Between the upper arm and the turning elbow of a robot there is a visible gap, which has to be filled without rubbing.

Datum: the arm's flat face, square to the elbow's axis.
1. The arm's face is a round boss, 95.4 mm across. A gear 90 mm across stands out of it, and the mouth of the gear's seat is 91 mm wide.
2. The elbow's flat face turns 2 mm away from the arm's. It swings through 160° at up to 180°/s.
3. The part stays with the arm and must keep at least 0.3 mm from the elbow.
4. It goes on over the gear before the elbow is fitted.
5. It carries no load, and should show as a bright line between two painted castings.

A hundred are needed each year, for indoor use.

The gap is 2 mm and one side of it moves, so the ring gets 1.5 mm of thickness and the elbow keeps 0.5 mm of running room. That thickness is a stock sheet: the ring is laser cut from 5052 aluminium and left unpainted, which gives the bright line.

The bore is 90.3 mm, so the ring passes over the 90 mm gear and is centred by it within 0.15 mm. Outside it measures 96 mm and stands 0.3 mm proud of the boss, enough to be seen.

Only 2.2 mm of the arm's face is left between the mouth of the gear's seat and the boss's edge. That is too narrow for screws, so the ring is bonded there. With no load on it, the narrow band of adhesive is enough.

CAD program (CadQuery, mm):

```python
"""Elbow ring. The bright ring that fills the gap at J3."""

import cadquery as cq

GEAR_D = {25: 110, 20: 90, 17: 80, 14: 70}
BOSS_D = 95
ELBOW_RING = (BOSS_D + 1, GEAR_D[20] + 0.3, 1.5)


def flat_ring(outer, inner, thickness):
    return cq.Workplane("XY").circle(outer / 2).circle(inner / 2).extrude(thickness)


ring = flat_ring(*ELBOW_RING)

result = ring
```
